Dust and fingers must be kept off the top wafer in a cassette, while the operator can still see it. Design the cover that does this.

Datum: x back from the mouth, y from the mid-plane.

- Side grooves: 5.5 high. Their roots are at y ±191 behind x 85 and at ±188 ahead of it; that step is the forward stop. The cover enters from the rear, at x 386.
- A bridge crosses 4.5 above the groove floor.
- Wafer: 300 in diameter, centred at x 194.1.
- Front stops: uprights that sweep a radius of 44.7 about x 38.5, y ±190.5, through the cover's level.
- Four soft-tipped screws press down on its edges at x 95 and 378, y ±188.

Otherwise, only its own weight and a stray hand load it. It is rinsed with water and dried at 60 °C. Yearly need: 1,000.

The cover has to be clear and flat and needs no holes, since grooves and screws hold it by its edges. Laser-cut acrylic suits that, and the cut leaves the edges polished. It is a permanently antistatic grade, one that rinsing doesn't wash off: plain acrylic charges when rubbed, then draws dust over the wafer and can discharge to it. At 4 mm it passes under the bridge with 0.5 mm to spare. Order extruded sheet, which keeps to about 0.2 mm; cast sheet may be 0.8 mm over, and would jam there.

The main part is 380 mm wide, which leaves 2 mm across the groove roots. From 20 to 60 °C acrylic grows about 0.7 mm more than aluminium walls over that width, so it won't jam. Its front shoulders, at x 85, come up against the step.

The wafer starts at x 44, ahead of those shoulders, so a tongue reaches on to x 16. It is 290 mm wide at the root and tapers by 30° a side, which keeps it 18 mm clear of the swinging stops. The root corners have a 5 mm radius against cracking, and the tip corners 20 mm.

The model, in build123d:

```python
"""Cover."""

from math import radians, tan
from build123d import *

DEPTH = 386
NOSE_L = 85
COVER_T, COVER_W = 4, 380  # extruded acrylic sheet, permanently antistatic grade
TONGUE_X, TONGUE_ROOT_W, TONGUE_ANGLE, TONGUE_R, TONGUE_ROOT_R = 16, 290, 30, 20, 5

tip = TONGUE_ROOT_W / 2 - (NOSE_L - TONGUE_X) * tan(radians(TONGUE_ANGLE))
half = [(TONGUE_X, tip), (NOSE_L, TONGUE_ROOT_W / 2), (NOSE_L, COVER_W / 2), (DEPTH, COVER_W / 2)]
with BuildPart() as cover:
    with BuildSketch() as outline:
        Polygon(*[(x, -y) for x, y in half], *reversed(half), align=None)
        fillet(outline.vertices().group_by(Axis.X)[1].sort_by(Axis.Y)[1:3], TONGUE_ROOT_R)
        fillet(outline.vertices().group_by(Axis.X)[0], TONGUE_R)
    extrude(amount=COVER_T)

result = cover.part
```
